Leaks from a jet pod's small header tank must be caught, kept from the batteries just ahead of it and led overboard, on twelve pods a year. Take the datum at floor level under the tank's middle, x right and y aft: the tank stands on two feet with M4 screws at x ±140, y ±22, a 19 mm drain boss passes straight down at the datum, and an 8 mm overboard pipe starts at x 155, y -46, both in rubber grommets. The only support is an upright face at y -65, which begins 107 mm up, with four M6 bolts at x ±60 and ±150, 137 mm up, and the full tank weighs about 2.5 kg, or 245 N in a 10 g landing.

One folded sheet can be catch tray, splash wall and bracket together. I use 1.52 mm 5052-H32, laser-cut, bent and welded at the two front corners.

The floor is 340 × 130 mm, so feet, boss and pipe all lie on the flat. Three sides turn up 15 mm. The front turns up 152 mm, which walls the fuel off from the batteries and reaches the four bolts that carry the tray. It stops fuel, not fire: the sheet melts at some 610 °C, and burning kerosene is far hotter.

The tray hangs from that front wall. 245 N at 65 mm is 16 N m, which on a plain bend 331 mm long is about 125 MPa, under the sheet's yield of some 195 MPa. A plain wall is strong enough, but too soft. Its 107 mm below the supporting face bend, and the full tank tips the floor aft by 1.4° at rest, away from the overboard pipe, and by 14° in the landing. So each upright edge of the front wall has a 25 mm flange, folded aft and welded to the inside of the side lip; that leaves less than half a degree in the landing. The welds soften the sheet beside them to a yield of some 65 MPa. Flanges of 15 mm would reach about 75 MPa there; at 25 mm they bear about 30, and the lips just aft of them about 40.

The corners stay open so that the sheet can be folded, and are filled with tank sealant. The four M4 holes pierce the wet floor too, so the feet and their screws must be bedded in the same sealant. The boss gets a 25 mm hole and the pipe a 14 mm one, each with 3 mm of grommet all round.

The part in build123d (millimetres):

```python
"""Drip tray."""

import math
from functools import cache
from build123d import *

SHEET = 1.52
SHEET_BEND = 1.6
CLEAR = {3: 3.4, 4: 4.5, 5: 5.5, 6: 6.6, 8: 9}
SIDES = (1, -1)  # right, left
FRONT, REAR = -1, 1
GROMMET_HOLE = {"tub": 11, "tray": 12, "hose": 15, "lead": 12, "boss": 25, "spout": 14, "pipe": 14}  # each bore is 6 less
DRAIN_AZIMUTH = 49
DRAIN_R = (205, 760)
BEAM_Z, BEAM_HIGH = 505, 63.5
CROSS_BEAM = (38.1, BEAM_HIGH, 1.2)
CROSS_Y = {FRONT: -255, REAR: 95}
BEAM_BOLT_X = {FRONT: (60, 300), REAR: (60, 150)}
TRAY_Z = 400
TRAY_LIP = 15
DRIP_TRAY = (340, 130)
DRIP_FLANGE = 25  # along the front wall's upright edges, from its front face
HEADER_SCREW = (140, 22)
TOP = (Align.CENTER, Align.CENTER, Align.MAX)
X = Vector(1, 0, 0)
Y = Vector(0, 1, 0)
Z = Vector(0, 0, 1)
FLIP = Rot(180, 0, 0)


def sin(a):
    return math.sin(math.radians(a))


def cos(a):
    return math.cos(math.radians(a))


def polar(r, a):
    return r * cos(a), r * sin(a)


def facing(point, way, x=None):
    """A place whose z axis points the given way."""
    return Location(Plane(point, x_dir=x, z_dir=way))


def up(place):
    return Plane(place).z_dir


def lifted(places, height):
    return [p * Pos(0, 0, height) for p in places]


def behind(places, depth):
    """The places on the far face of what is depth thick."""
    return [p * FLIP for p in lifted(places, -depth)]


def within(frames, places):
    return [f * p for f in frames for p in places]


def seen_from(frame, places):
    return within([frame.inverse()], places)


def four(wide, long):
    return [Pos(a * wide / 2, b * long / 2) for a in SIDES for b in SIDES]


def outline(*corners):
    """A polygon; a third number rounds its corner."""
    with BuildSketch() as sketch:
        Polygon(*[tuple(c)[:2] for c in corners], align=None)
        for x, y, *radius in corners:
            if any(radius):
                fillet(sketch.vertices().sort_by_distance((x, y, 0))[0], radius[0])
    return sketch.sketch


def holes(places, d, depth, proud=0):
    """Drills down from each place, starting proud of it."""
    with Locations(*lifted(places, proud)):
        Cylinder(d / 2, depth + proud, align=TOP, mode=Mode.SUBTRACT)


def flange(across, wide, angle, leg, t, r, corner):
    """A bend and its leg. On the plane across it, x runs on from the sheet and y is the side that it folds to."""
    with BuildSketch(across) as bend:
        with BuildLine():
            inner, outer = CenterArc((0, r), r, -90, angle), CenterArc((0, r), r + t, -90, angle)
            Line(inner @ 0, outer @ 0)
            Line(inner @ 1, outer @ 1)
        make_face()
    extrude(bend.sketch, wide / 2, both=True)
    inside = across.location * Pos(r * sin(angle), r - r * cos(angle)) * Rot(0, 0, angle) * Rot(-90, 0, 0)
    extrude(inside * outline((0, -wide / 2), (leg, -wide / 2, corner), (leg, wide / 2, corner), (0, wide / 2)), t, dir=-up(inside))


def upstand(angle, reach, wide, high, t, r, corner, way=1, level=0):
    """A square flange on a sheet whose inner face is z = level; reach is its outer face, high its edge."""
    out = Vector(*polar(1, angle))
    flange(Plane(out * (reach - t - r) + Z * level, x_dir=out, z_dir=out.cross(Z * way)), wide, 90, high - r, t, r, corner)


def rib_y(end):
    """The face of a rib that lies on its cross beam."""
    return CROSS_Y[end] + end * CROSS_BEAM[0] / 2


DRIP_TRAY_PLACE = Pos(0, rib_y(REAR) + SHEET + DRIP_TRAY[1] / 2, TRAY_Z)
BELLY_DRAIN_PLACE = Pos(0, DRIP_TRAY_PLACE.position.Y)
DRAIN_MOUTH = Pos(*polar(DRAIN_R[0], 90 - DRAIN_AZIMUTH))
BEAM_MID = BEAM_Z + BEAM_HIGH / 2


def beam_bolts(end):
    return [facing((side * x, rib_y(end), BEAM_MID), Y * end) for x in BEAM_BOLT_X[end] for side in SIDES]


def tray(wide, long, lip, gap=4):
    """A floor with its top at z = 0 and a lip along each side, which ends a gap of bend radii from each corner; the sizes are outside ones."""
    corner = SHEET + SHEET_BEND
    Box(wide - 2 * corner, long - 2 * corner, SHEET, align=TOP)
    for angle in (0, 180):
        upstand(angle, wide / 2, long - 2 * gap * corner, lip, SHEET, SHEET_BEND, 6)


TRAY_HIGH = BEAM_MID + 15 - TRAY_Z
HEADER_SCREWS = behind(four(2 * HEADER_SCREW[0], 2 * HEADER_SCREW[1]), SHEET)


@cache
def make_drip_tray():
    """Under the header tank; its front wall parts the fuel from the electrics, and its corners are filled with tank sealant.
    A grommet seals it to the drain boss, and what it catches runs overboard by the drain pipe."""
    wide, long = DRIP_TRAY
    with BuildPart() as part:
        tray(wide, long, TRAY_LIP, 1.5)
        for angle, high in ((90, TRAY_LIP), (270, TRAY_HIGH)):
            upstand(angle, long / 2, wide - 3 * (SHEET + SHEET_BEND), high, SHEET, SHEET_BEND, 6)
        # The front wall's flanges keep the floor level under the tank; they are welded inside the side lips, and the welds are not drawn
        corner = SHEET + SHEET_BEND
        edge, low, top = wide / 2 - 1.5 * corner, corner, TRAY_HIGH - 10
        for side in SIDES:
            across = Plane((side * edge, SHEET - long / 2, (low + top) / 2), x_dir=X * side, z_dir=Z * side)
            flange(across, top - low, 90, DRIP_FLANGE - corner, SHEET, SHEET_BEND, 3)
        holes(seen_from(DRIP_TRAY_PLACE, beam_bolts(REAR)), CLEAR[6], 0, 3 * SHEET)
        holes(HEADER_SCREWS, CLEAR[4], SHEET)
        holes([Location()], GROMMET_HOLE["boss"], SHEET)
        holes(seen_from(BELLY_DRAIN_PLACE, [DRAIN_MOUTH]), GROMMET_HOLE["pipe"], SHEET)
    return part.part


result = make_drip_tray()
```
